An electric actuator raises a patrol robot's neck by pushing on one of its links, and this pin joins the two. The link is a channel folded from steel and then painted, 79.2 mm wide outside when bare, with 3 mm cheeks and an 8 mm hole in each. The actuator's eye, 20 mm wide with an 8 mm bore, sits in the middle between loose spacers of 8.4 mm bore. The actuator pushes with up to 440 N, and its eye turns about 50° on the pin during each lift, while the pin itself should stay still in the thin cheeks. The joint is open to rain, and fitters must be able to take it apart. One robot has one such joint, so 100 are made a year.

Bending decides here, because the load sits in the middle of a wide channel. Half of 440 N at 33 mm gives 7.3 N m, and on a pin of 7.95 mm that is about 148 MPa. The eye also rubs on it at every lift, in the wet. Stainless 420 can be hardened and doesn't need plating, so it covers both.

A head would have to be turned from thicker bar. I use a plain pin instead, with a groove for a 6 mm E-clip at each end. It is cut from hardened bar, ground centreless over its whole length, and its ends are then faced and grooved.

The grooves' inner faces are 79.8 mm apart, 0.6 mm more than the bare channel's width, which makes the pin 84.8 mm long. Two coats of paint add about 0.15 mm, and half a degree of error in each bend moves a cheek by 0.2 mm at the pin, 24 mm from the web, so a wide link measures about 79.8 mm. Each clip is 0.1 mm thinner than its groove, so grooves only 79.4 mm apart would take a link of 79.6 mm at most, and the wide one's clips wouldn't go on, for want of 0.2 mm. At 79.8 mm they do, with 0.2 mm to spare. The grooves lie outside the cheeks, where there is no bending. The 0.05 mm of play in the holes leaves room for releasable retaining compound, which stops the pin from turning in the cheeks.

The model, in FreeCAD:

```python
"""Lever pin."""

import FreeCAD as App
import Part
from FreeCAD import Vector

LEAD_IN = 0.5
PLATE = 3
PIN_D = 7.95
PIN_HEAD = 12
PIN_TIP = 2.5
BUSH_FLANGE_T = 1
CLIP_GROOVE = 6
CLIP_SLOT = 0.8
END_PLAY = 0.2
FORK_PLAY = 0.4  # on each side, between a bush's flange and a bent cheek
NECK_HALF = 44
LINK_HALF = NECK_HALF - PLATE - BUSH_FLANGE_T - FORK_PLAY


def annulus(bore, outside, z0, z1):
    base = Vector(0, 0, z0)
    return Part.makeCylinder(outside / 2, z1 - z0, base).cut(Part.makeCylinder(bore / 2, z1 - z0, base))


LINK_GRIP = 2 * LINK_HALF + FORK_PLAY + END_PLAY  # the clips go on beside the widest painted link

grip = LINK_GRIP

pin = Part.makeCylinder(PIN_D / 2, grip + 2 * PIN_TIP, Vector(0, 0, -PIN_TIP))
pin = pin.makeChamfer(LEAD_IN, [e for e in pin.Edges if isinstance(e.Curve, Part.Circle)])
pin = pin.cut([annulus(CLIP_GROOVE, PIN_HEAD, z, z + CLIP_SLOT) for z in (-CLIP_SLOT, grip)])

result = pin
Part.show(result)
```
